The outer body of an upright floor-cleaning robot hides and protects the works. It carries covers but no tank or drive. Heights are from the floor, lengths from the drive axle.

- It is lowered over the finished chassis: tanks 536 mm wide and 975 high, from 462 mm ahead to 265 behind.
- It is screwed to steel flanges 280 mm either side of the centreline, 446 ahead and 118 behind, at heights 335 and 500.
- Outside limits: 650 wide, 1,150 long, 1,100 high.
- Access: tank caps from above, within 200 mm of the centreline; electronics in front; a battery 316 long and 218 high, standing at 300, from 353 to 37 ahead, from the side; a detergent canister behind it, reaching 90 behind the axle, from the left; hoses at the rear; wheels and brushes below.
- Lid, front hood, console, rear door and side panels are held by M5 screws and come off often.
- A safety scanner looks out under the front in a plane at height 156, which the shell must leave free.
- The rear also takes two M18 sonars, 240 either side at height 400, and the brake-release lever, 240 to the right at 690, with its cable and an M12 switch at 595.
- The push handle's feet stand 243 either side at height 846. Two M8 screws through each clamp it to a steel stay, which leads the handle's load into the chassis.
- Knocks, detergent, 10 to 35 °C.
- 300 a year, with little money for tools.

A hollow shell about a metre long, at 300 a year, calls for rotomoulding: one cheap mould, no seams, and tough HDPE that takes knocks. The wall is 5 mm throughout. Outer edges are rounded at 12 mm and the rim of the lid's seat at 11 mm, so that powder reaches the corners.

The body is 588 mm wide, 1,015 long and 894 high. All openings are routed afterwards: 400 × 525 mm on top, 364 × 733 in front, 380 × 460 at the rear and 520 × 242 in each side for the battery. The belly and the wheel arches are cut open too, so the shell passes down over the chassis.

Moulded widths may stray by 1%, so the wall stands 4 mm off the steel flanges. Holes for eight flanged sleeves let the screws clamp metal instead of plastic. Plastic threads would wear out, so countersunk holes take M5 rivet nuts for the covers. Recesses 5 mm deep keep the side panels below the surface and stiffen the flanks.

The part in CadQuery (millimetres):

```python
"""Body. The nose points to -y, the robot's left is +x and z is the height from the floor; the drive axle lies at y = 40."""

import math
import cadquery as cq

SIDES = (1, -1)  # left, right
FORE = (0, -1, 0)
AFT = (0, 1, 0)


def facing(point, way, x_dir=None):
    """A place at point whose z axis looks along way."""
    return cq.Location(cq.Plane(point, x_dir or ((0, 0, 1) if abs(way[0]) > 0.99 else (1, 0, 0)), way))


def grid(xs, ys, z=0):
    return [cq.Location((x, y, z)) for x in xs for y in ys]


def within(frames, places):
    return [frame * place for frame in frames for place in places]


def facets(outline):
    """The outward planes through the edges of an anticlockwise (y, z) outline."""
    return [cq.Plane((0, *a), (1, 0, 0), (0, b[1] - a[1], a[0] - b[0])) for a, b in zip(outline, outline[1:] + outline[:1])]


def symmetric(half):
    return half + [(-u, v) for u, v in reversed(half)]


FLIP = cq.Location((0, 0, 0), (1, 0, 0), 180)
CLEAR = {3: 3.4, 4: 4.5, 5: 5.5, 6: 6.6, 8: 9, 12: 12.5}
RIVET_NUT = {5: (7, 8.2, 11), 6: (9, 10.2, 13)}  # rivet nuts: hole, small countersunk head, bulb as set
WALL, EDGE_R = 5, 12
RIM_BLEND = 11  # the powder must reach the rim of the lid's seat
SIDE_X, PANEL_X, PANEL_T = 294, 289, 1.2
FRONT_Y, REAR_Y, SILL_Z, TOP_Z, LID_Z = -595, 420, 158, 1052, 1015
OUTLINE = [(-560, SILL_Z), (325, SILL_Z), (REAR_Y, 240), (REAR_Y, 820), (250, TOP_Z), (-388, TOP_Z), (FRONT_Y, 832), (FRONT_Y, 245)]
BEVELS = [None, (262, 75), (262, 115), (262, 120), (240, 98), (240, 104), (240, 98), (240, 112)]  # x where each starts, its width
BELLY, TAIL, BACK, NAPE, CROWN, BROW, FACE, CHIN = BANDS = facets(OUTLINE)
BEVEL_PLANES = [
    cq.Plane(f.origin + cq.Vector(b[0], 0, 0), None, cq.Vector(b[1], 0, 0) + f.zDir * (SIDE_X - b[0]))
    for f, b in zip(BANDS, BEVELS)
    if b
]
CROWN_BEVEL = BEVEL_PLANES[3]
RECESS = [(-455, 268), (218, 268), (293, 325), (293, 768), (162, 941), (-337, 941), (-484, 766), (-484, 325)]
RECESS_SLOPE = 1.6
LOWER_PANEL_HOLES = grid((-464, 273), (350, 746), PANEL_T)
UPPER_PANEL_HOLES = grid((-426, 246), (802,), PANEL_T) + grid((-320, 154), (926,), PANEL_T)
PANEL_SEATS = [facing((s * PANEL_X, *p.toTuple()[0][:2]), (s, 0, 0)) for s in SIDES for p in LOWER_PANEL_HOLES + UPPER_PANEL_HOLES]
LID_SEAT = [(-358, LID_Z), (222, LID_Z), (222, 1200), (-450, 1200)]
GRIP, GRIP_X = [(-100, 991), (-12, 991), (-8, 1100), (-160, 1100)], 236
ARCH = [(-505, 140), (188, 140), (214, 255), (-149, 255), (-128, 205), (-172, 205), (-168, 254), (-300, 254), (-385, 210), (-440, 210)]
BELLY_OPENING = symmetric([(212, -547), (274, -440), (274, 228), (262, 275), (235, 392)])
SCAN_GAP, SCAN_GAP_AT = (600, 130), (0, -522, SILL_Z + 6)  # the chin is routed 8 above the scan plane
BODY_SLEEVE_D, BODY_FLANGE_D, BODY_FLANGE_T = 16, 26, 1.5
SIDE_OPENING = [(-385, 290), (135, 290), (135, 532), (-385, 532)]  # battery door
FRONT_OPENING = symmetric([(182, 275), (182, 1008)])
REAR_OPENING = symmetric([(190, 300), (190, 760)])
TOP_OPENING = symmetric([(200, -325), (200, 200)])
CONSOLE_OPENING = symmetric([(150, 862), (150, 950), (204, 950), (204, 1006)])
DOOR_SEATS = [facing((s * 206, REAR_Y, z), AFT) for s in SIDES for z in (290, 530, 770)]
SONAR_D = 18
SONARS = [facing((s * 240, REAR_Y, 400), AFT) for s in SIDES]
RELEASE_AT = facing((-240, REAR_Y, 690), AFT)
RELEASE_ARM = 18
RELEASE_HOLES, RELEASE_CABLE_AT = grid((0,), (-22, -44)), RELEASE_AT * cq.Location((0, RELEASE_ARM, 0))
RELEASE_SEATS = within([RELEASE_AT], RELEASE_HOLES)
SWITCH_D = 12
RELEASE_SWITCH_SEAT = RELEASE_AT * cq.Location((0, 95, 0))  # hole for the M12 switch that senses whether the brake-release lever is home
LID_GAP = 3
HINGE_X = BEVELS[4][0] + (SIDE_X - BEVELS[4][0]) * (TOP_Z - LID_Z - LID_GAP) / BEVELS[4][1]
HINGES = [facing((-HINGE_X, y, LID_Z + LID_GAP), (-CROWN_BEVEL.zDir.x, 0, CROWN_BEVEL.zDir.z), FORE) for y in (-220, -65, 90)]
HINGE_FIXED_HOLES = grid((-18, 18), (-22,))
SHOULDER = cq.Plane((0, *OUTLINE[6]), (1, 0, 0), BROW.zDir)
HOOD_SEATS = [facing((s * 202, FRONT_Y, z), FORE) for z in (296, 609) for s in SIDES] + within([cq.Location(SHOULDER)], grid((-202, 202), (26, 238)))
CONSOLE = cq.Plane((0, *OUTLINE[3]), (-1, 0, 0), NAPE.zDir)
CONSOLE_SEATS = within([cq.Location(CONSOLE)], grid((-185, 185), (75, 135)))
HANDLE_X = 243
HANDLE_FEET = within([cq.Location(CONSOLE)], grid((-HANDLE_X, HANDLE_X), (32,)))
FOOT_HOLES = within(grid((0,), (-9, 7)), [FLIP])
FOOT_SLEEVE_D = 12
BULKHEAD_Y = (-428, 180)
BULKHEADS = [cq.Location((0, BULKHEAD_Y[0], 0)), cq.Location((0, BULKHEAD_Y[1], 0), (0, 0, 1), 180)]
BODY_SEATS = within(BULKHEADS, [facing((s * PANEL_X, 22, z), (s, 0, 0)) for s in SIDES for z in (335, 500)])


def drills(places, d, depth=20, above=0):
    """Tools for holes down from each place."""
    tool = cq.Solid.makeCylinder(d / 2, depth + above, cq.Vector(0, 0, -depth))
    return cq.Workplane().newObject([tool.moved(place) for place in places])


def countersinks(places, d, head):
    depth = (head - d) / 2
    tool = cq.Solid.makeCone(d / 2, head / 2, depth, cq.Vector(0, 0, -depth))
    return cq.Workplane().newObject([tool.moved(place) for place in places])


def outline(points, radius, plane):
    """A polygon with rounded corners."""
    wire = cq.Wire.makePolygon([plane.toWorldCoords(p) for p in points], close=True)
    return cq.Workplane(plane).newObject([wire.fillet2D(radius, wire.Vertices())]).toPending()


def faceted(planes, radius, inset):
    """The body inside the planes and their mirror images, its edges rounded; inset gives the inside of its wall."""
    core = cq.Workplane().box(3000, 3000, 3000)
    for plane in planes:
        (x, y, z), (u, v, w) = plane.origin.toTuple(), plane.zDir.toTuple()
        for s in SIDES if abs(u) > 1e-6 else (1,):
            side = cq.Plane((s * x, y, z), None, (s * u, v, w))
            core = core.cut(cq.Workplane(side).workplane(offset=-radius).rect(8000, 8000).extrude(4000))
    # the larger shell is the rounded outside
    shells = core.solids().val().shell([], radius - inset).Shells()
    return cq.Workplane(obj=cq.Solid.makeSolid(max(shells, key=lambda shell: shell.Area())))


def blend(part, radius):
    """Rounds every crease of the part so far."""
    creases = []
    for edge in part.edges().vals():
        pair = edge.ancestors(part.val(), "Face").Faces()
        if len(pair) == 2 and edge.Length() > 0.001:
            middle = edge.positionAt(0.5)
            if math.degrees(pair[0].normalAt(middle).getAngle(pair[1].normalAt(middle))) > 3:
                creases.append(edge)
    return part.newObject(creases).fillet(radius)


def recess(side, inset):
    """A panel's recess with sloping flanks, down to its floor."""
    sections = []
    for rise in (0, 12):
        plane = cq.Plane.YZ((side * (PANEL_X + rise - inset), 0, 0))
        section = outline(RECESS, 6, plane).val()
        sections.append(section.offset2D(0.5 + RECESS_SLOPE * rise + 0.3 * inset)[0])
    return cq.Workplane(obj=cq.Solid.makeLoft(sections, True))


def body_form(inset):
    form = faceted(BANDS + BEVEL_PLANES + [cq.Plane.YZ((SIDE_X, 0, 0))], EDGE_R, inset)
    form = form.cut(faceted(facets(LID_SEAT) + [cq.Plane.YZ((400, 0, 0))], 6, -inset))
    form = blend(form, RIM_BLEND - inset)
    form = form.cut(faceted(facets(GRIP) + [cq.Plane.YZ((50, 0, 0))], 6, -inset).translate((GRIP_X + 50, 0, 0)))
    form = blend(form, RIM_BLEND - inset)
    for s in SIDES:
        form = form.cut(recess(s, inset))
    return blend(form, 4)


BODY_INSERT_SEATS = PANEL_SEATS + HOOD_SEATS + DOOR_SEATS + CONSOLE_SEATS + RELEASE_SEATS + within(HINGES, HINGE_FIXED_HOLES)

body = body_form(0).cut(body_form(WALL))
body = body.cut(outline(BELLY_OPENING, 20, cq.Plane.XY()).extrude(240))
body = body.cut(outline(TOP_OPENING, 25, cq.Plane.XY((0, 0, LID_Z + 1))).extrude(-2 * WALL))
for points, radius in ((ARCH, 8), (SIDE_OPENING, 15)):
    body = body.cut(outline(points, radius, cq.Plane.YZ()).extrude(300, both=True))
body = body.cut(outline(FRONT_OPENING, 15, cq.Plane.XZ((0, -410, 0))).extrude(200))
for points in (REAR_OPENING, CONSOLE_OPENING):
    body = body.cut(outline(points, 15, cq.Plane.XZ((0, 260, 0))).extrude(-200))
body = body.cut(cq.Workplane("XY", origin=SCAN_GAP_AT).rect(*SCAN_GAP).extrude(-20).edges("|Z").fillet(10))
body = (
    body.cut(drills(BODY_INSERT_SEATS, RIVET_NUT[5][0], WALL + 1))
    .cut(countersinks(BODY_INSERT_SEATS, *RIVET_NUT[5][:2]))
    .cut(drills(SONARS, SONAR_D + 0.25, WALL + 1))
    .cut(drills([RELEASE_CABLE_AT], 10, WALL + 1))
    .cut(drills([RELEASE_SWITCH_SEAT], CLEAR[SWITCH_D], WALL + 1))
    .cut(drills(within(HANDLE_FEET, FOOT_HOLES), FOOT_SLEEVE_D, 1, WALL + 1))
    .cut(drills(BODY_SEATS, BODY_SLEEVE_D + 0.25, WALL + 1))
    .cut(drills(BODY_SEATS, BODY_FLANGE_D + 0.5, BODY_FLANGE_T))
)

result = body
```
